Design the piece that closes a folding phone holder from below and bears one edge of the phone. Datum, folded on the remote: x across, y toward the hinge, z out of the remote's face.

The holder's arm is a channel open toward the remote, its rim at z 10.3. The opening is x ±11.2 up to y 19, then x ±9.5 to y 26.7. Beyond that two legs, inner faces at x ±9.55 at the rim and ±9.6 at the pin's height, spring inward by 0.5 mm at the pin and 0.8 mm at their ends, y 38. A wall at y 25.5 to 26.7, from z 11.7 up, ties the legs' roots together. A 2 mm pin at y 34.2, z 14.1 joins everything to the remote. The arm's bosses end at z 12.8 at (±8.3,-4), for 1.4 x 5 mm screws. A sliding jaw, up to x ±5.5, needs z 11.75 to 16.45 free, and its lip closes the channel's end up to y -27.5.

The phone lies against the rim and is pressed toward +y with up to 8 N. A face at y 25 stops it, through a rubber pad of 16 x 8.2 mm that is glued on there. Folded, a pocket in the remote has room down to z 1.3, x ±11.3. 100,000 a year.

Closing the channel, turning on the pin and bearing the phone can be one piece, so plate, block and lip are moulded together in ABS.

The plate is 1.3 mm thick and flush with the arm's rim, and the jaw slides over it. Two cups rise to z 12.8 against the arm's bosses and sink the screws' heads below the face that the phone touches.

The block is 17.5 mm wide and fills the space round the pin. That leaves 0.8 mm at each side, and with the draft 0.88 mm at the legs' ends, so the legs can spring in by their 0.5 mm at the pin and 0.8 mm at the ends. Less than 0.1 mm is to spare there, so the block must not grow wider. It is hollowed from below to even out the walls.

The lip stands at y 25, about 17 mm wide and 1.8 mm thick, and reaches down to z 1.55, just clear of the pocket's floor. With 8 N at its tip, 8.7 mm from the root, the stress in the lip is 70 N mm / 9 mm³ = 8 MPa. The plate beside it is only 1.3 mm thick and has to carry the moment on: up to 75 N mm / 4.9 mm³ = 15 MPa, still well below the 40 MPa or so at which ABS yields. But the load pulls open the corner between the two, on the phone's side, and a sharp corner could triple the stress there, to 45 MPa. So it has a radius of 0.3 mm, nearly a quarter of the plate's thickness, which keeps the rise to about twofold, or 30 MPa. Below the radius, 8.45 mm of the lip's face stay flat, enough for the pad's 8.2 mm. Two pins in the mould core the hinge's holes.

The part in CadQuery (millimetres):

```python
"""Holder back."""

import math
import cadquery as cq

DRAFT = 0.75  # of walls
CLEAR_R = 0.85
HEAD_ROOM_R = 1.55
FLOOR = 1.2  # under a screw's head
PIN_PLAY = 0.2
R_WALL = 1.3
R_RIB_ROUND = 0.3  # of the lip's root, on the phone's side
HOLDER_HALF = 12.5
HOLDER_END = -29.7
HOLDER_Z = (10.3, 17.9)
HOLDER_AXIS = (34.2, sum(HOLDER_Z) / 2)
HOLDER_KNUCKLE = (HOLDER_Z[1] - HOLDER_Z[0]) / 2
HOLDER_BLOCK, BLOCK_CORNER, HOLDER_PIN = (8.75, 27), 1.2, (2, 32, 3)  # half width and start; the pin: diameter, length, length of its knurl
CHANNEL_END = 19
CHANNEL = (HOLDER_Z[0] + R_WALL, HOLDER_Z[1] - R_WALL)
HOLDER_SCREWS, HOLDER_LIP, LIP_TIP = [(-8.3, -4), (8.3, -4)], 25, 1.55
JAW_T = 2


def taper(height, angle=DRAFT):
    return abs(height) * math.tan(math.radians(angle))


def Post(radius, free, root):
    """A drafted boss or core pin along z at each screw, with this radius at its free end."""
    high = abs(root - free)
    cone = cq.Solid.makeCone(radius, radius + taper(high), high, cq.Vector(0, 0, free), cq.Vector(0, 0, root - free))
    return cq.Workplane("XY").pushPoints(HOLDER_SCREWS).eachpoint(lambda loc: cone.moved(loc))


def Rib(xs, ys, free, root, draft=DRAFT):
    """A drafted block along z, which spans xs and ys at its free end."""
    (x0, x1), (y0, y1) = sorted(xs), sorted(ys)
    e = taper(root - free, draft)
    return (
        cq.Workplane("XY", origin=((x0 + x1) / 2, (y0 + y1) / 2, free))
        .rect(x1 - x0, y1 - y0)
        .workplane(offset=root - free)
        .rect(x1 - x0 + 2 * e, y1 - y0 + 2 * e)
        .loft(ruled=True)
    )


def holder_bar(half, start):
    """A bar as thick as the holder, from start to the round end about the hinge."""
    y, z = HOLDER_AXIS
    return (
        cq.Workplane("YZ")
        .moveTo(start, HOLDER_Z[0])
        .lineTo(y, HOLDER_Z[0])
        .threePointArc((y + HOLDER_KNUCKLE, z), (y, HOLDER_Z[1]))
        .lineTo(start, HOLDER_Z[1])
        .close()
        .extrude(half + 1, both=True)
        .intersect(Rib((0.08 - half, half - 0.08), (start + 0.08, y + 10), HOLDER_Z[1], HOLDER_Z[0]))
    )


block, block_y = HOLDER_BLOCK
y = HOLDER_AXIS[0]
half = HOLDER_HALF - R_WALL - 0.2

back = holder_bar(block, block_y).faces("<Y").edges("<X or >X").fillet(BLOCK_CORNER)
back = back.cut(Rib((R_WALL - block, block - R_WALL), (block_y + R_WALL, y + 1.6), CHANNEL[1] - 0.4, HOLDER_Z[0], 1))

# The pin's hole, through both walls of the block
pin_hole = cq.Workplane("YZ").center(*HOLDER_AXIS).circle((HOLDER_PIN[0] + PIN_PLAY) / 2).extrude(block + 1, both=True)
back = back.cut(pin_hole)

back = (
    back.union(Rib((-half, half), (HOLDER_END + JAW_T + 0.5, CHANNEL_END - 0.3), HOLDER_Z[0], CHANNEL[0], 0))
    .union(Rib((0.1 - block, block - 0.1), (0, block_y + BLOCK_CORNER), HOLDER_Z[0], CHANNEL[0], 0))
    .union(Rib((0.3 - block, block - 0.3), (HOLDER_LIP, block_y - 0.2), LIP_TIP, HOLDER_Z[0] + 0.3))
)
lip_root = cq.selectors.BoxSelector((-1, HOLDER_LIP - 0.2, HOLDER_Z[0] - 0.01), (1, HOLDER_LIP, HOLDER_Z[0] + 0.01))
back = back.edges(lip_root).fillet(R_RIB_ROUND)  # the phone's load pulls this corner open

clearance = (
    cq.Workplane("XY", origin=(0, 0, HOLDER_Z[0]))
    .pushPoints(HOLDER_SCREWS)
    .circle(CLEAR_R)
    .extrude(CHANNEL[1] - HOLDER_Z[0])
)
back = (
    back.union(Post(HEAD_ROOM_R + 0.95, CHANNEL[0] + FLOOR, HOLDER_Z[0] + 0.3))
    .cut(Post(HEAD_ROOM_R, CHANNEL[0], HOLDER_Z[0]))
    .cut(clearance)
)

result = back
```
